A driverless truck charges through two contacts on its flank. This housing holds their insulating block off the truck's wall. The block measures 180 x 156 mm. From its centre, M6 screws at (±76, ±64) run through block and housing into the wall, each inside a 12 mm tube, cut to suit, that takes the clamping force. Four live contact screws at (±50, ±28) stick 18 mm out of the block's back, with 18 mm washers, nuts and two cable lugs. The leads arrive through a 60 mm hole in the wall, behind the centre. Nothing live may touch the housing. The bumper reaches 105 mm out from the wall and must stay the widest point, with the 20 mm block included. Indoors, sand dust. One per truck, 120 a year.

The tubes carry the clamping, so the housing only has to cover the wiring and give the block a flat seat. A tray of 2 mm DC01 does that: laser cut, four sides folded back, then powder coated. At 120 a year it needs no tool of its own.

The tray is 180 x 156 mm, like the block, and 40 mm deep. That leaves 22 mm between the ends of the live screws and the wall, where the leads turn toward their lugs. With the block on it the whole stands 60 mm out, well inside the bumper. A window of 128 x 84 mm clears the contact washers by 5 mm at the nearest edge and leaves a land all round for the block. The fixing holes are 6.6 mm. The folded sides stop 2.3 mm short of each corner, so they don't meet as they are bent, and the corners need no weld.

CAD program (FreeCAD, mm):

```python
"""Charger base."""

import FreeCAD as App
import Part
from FreeCAD import Vector

CHARGER_L = 180
CHARGER_H = 156
CHARGER_BASE = 40
CONTACT_Z = 28
CONTACT_SCREW = 50
CHARGER_SCREW = (76, 64)
BOX_T = 2


def grid(us, vs):
    return [(u, v) for u in us for v in vs]


def flap(a, b, depth, t, seam):
    """The edge from a to b folded back square to z = -depth; the flap stops short of its corners by seam."""
    length = (b - a).Length
    along = (b - a).normalize()
    out = along.cross(Vector(0, 0, 1))
    setback = 2 * t
    u0, u1 = setback + t / 2, length - setback - t / 2

    def face(origin, *points):
        corners = [origin + along * u + Vector(0, 0, v) for u, v in points]
        return Part.Face(Part.makePolygon(corners + corners[:1]))

    root = a - out * setback
    bend = face(root, (u0, -t), (u1, -t), (u1, 0), (u0, 0)).revolve(root - Vector(0, 0, 2 * t), along, 90)
    wall = face(a, (u0, -setback), (seam, -depth), (length - seam, -depth), (u1, -setback)).extrude(out * -t)
    return [bend, wall]


CLEAR = {3: 3.4, 4: 4.5, 5: 5.5, 6: 6.6, 8: 9, 10: 11, 12: 13.5, 16: 17.5}  # ISO 273, medium


def charger_screws():
    return grid((-CHARGER_SCREW[0], CHARGER_SCREW[0]), (-CHARGER_SCREW[1], CHARGER_SCREW[1]))


corners = [Vector(CHARGER_L / 2 * u, CHARGER_H / 2 * v, 0) for u, v in ((1, -1), (1, 1), (-1, 1), (-1, -1))]
inset = 2 * BOX_T
sheet = Part.makeBox(CHARGER_L - 2 * inset, CHARGER_H - 2 * inset, BOX_T,
                     Vector(inset - CHARGER_L / 2, inset - CHARGER_H / 2, -BOX_T))
flaps = []
for k in range(4):
    flaps += flap(corners[k], corners[(k + 1) % 4], CHARGER_BASE, BOX_T, 2.3)
tray = sheet.multiFuse(flaps).removeSplitter()

holes = [Part.makeCylinder(CLEAR[6] / 2, 3 * BOX_T, Vector(x, y, -2 * BOX_T)) for x, y in charger_screws()]
window = Part.makeBox(2 * (CONTACT_SCREW + 14), 2 * (CONTACT_Z + 14), 3 * BOX_T,
                      Vector(-CONTACT_SCREW - 14, -CONTACT_Z - 14, -2 * BOX_T))
window = window.makeFillet(8, [e for e in window.Edges if e.BoundBox.ZLength > BOX_T])
base = tray.cut(holes + [window])

result = base
Part.show(result)
```
